- Divides a sealed acrylic cabinet into a workspace in front and a 102 mm deep gas duct behind. Cemented in all round: 1134 wide, 635 high.
- Datum: x from the middle, z from the inner face of the cabinet's bottom, in mm.
- Fan behind it, 70 m³/h: outlet 360 × 40 centred at z 51, M4 screws at x ±195, z 31 and 71. It blows forward under a raised floor whose underside is at z 74. Fingers must not reach the blades.
- Two 0.9 kg filters in front, centred at x ±270, z 591: outlets 440 × 50, M4 screws at ±252, ±25 from each centre.
- A heater plate, 960 × 350, goes into the duct from the front, and must come out for service.
- A removable 6 mm baffle covers that way in: x ±565, z 79 to 545. Its M4 screws: (±545, 119), (±545, 533), (±140, 533), (±60, 99).
- Damp gas, up to 50 °C.
- Make 80 a year.

The fan and heater in the duct have to be reached from the front, so most of this wall is a hole. The service opening is 1050 × 410 mm and passes the 960 × 350 heater plate. The baffle overlaps its edge by at least 24 mm, which leaves room for the screws.

The fan's outlet is not one slot but 81 holes of 10 mm, too small for a fingertip to reach the blades. They fill the 360 × 40 outlet and stay below the raised floor. Their area is 81 × 78.5 = 6360 mm², so 70 m³/h leaves at about 3 m/s. The filters need no guard and get plain 440 × 50 windows.

It is routed from 10 mm acrylic, which cements to the cabinet. The thickness gives the M4 screws of filters and baffle at least 9 mm of thread, over 2 diameters, without inserts. The fan has its own threads, so its four holes are clear ones of 4.5 mm.

The part in CadQuery (millimetres):

```python
"""Bulkhead, drawn flat: y is the brief's z plus 35 mm, and z runs from the duct side to the front."""

import cadquery as cq

M4_FREE = 4.5
WIDTH = 1154
BOTTOM = 25
TOP = 680
WALL = 10
INSIDE = WIDTH / 2 - WALL
BAFFLE_SCREWS = [(s * x, z) for s in (-1, 1) for x, z in ((545, 154), (545, 568), (140, 568), (60, 134))]
SERVICE_OPENING = (-525, 525, 146, 556)
FAN_Z = 86
FAN_SCREWS = [(x, z) for x in (-195, 195) for z in (-20, 20)]
FAN_GUARD, GUARD_D = [(13 * i, 14 * j) for i in range(-13, 14) for j in (-1, 0, 1)], 10
FILTERS = [(-270, 626), (270, 626)]
FILTER_OPENING = (440, 50)
FILTER_SCREWS = [(x, z) for x in (-252, 252) for z in (-25, 25)]


def shifted(points, by):
    return [(x + by[0], y + by[1]) for x, y in points]


def span(x0, x1, y0, y1):
    return cq.Workplane("XY").center((x0 + x1) / 2, (y0 + y1) / 2).rect(x1 - x0, y1 - y0).extrude(WALL)


def holes(points, d):
    return cq.Workplane("XY").pushPoints(points).circle(d / 2).extrude(WALL)


def windows(points, size, radius=5):
    return cq.Workplane("XY").pushPoints(points).rect(*size).extrude(WALL).edges("|Z").fillet(radius)


result = (
    span(-INSIDE, INSIDE, BOTTOM + WALL, TOP - WALL)
    .cut(span(*SERVICE_OPENING).edges("|Z").fillet(10))
    .cut(holes(shifted(FAN_GUARD, (0, FAN_Z)), GUARD_D))
    .cut(windows(FILTERS, FILTER_OPENING))
    .cut(holes(shifted(FAN_SCREWS, (0, FAN_Z)), M4_FREE))
    .cut(holes(BAFFLE_SCREWS + [p for at in FILTERS for p in shifted(FILTER_SCREWS, at)], 4))
)
```
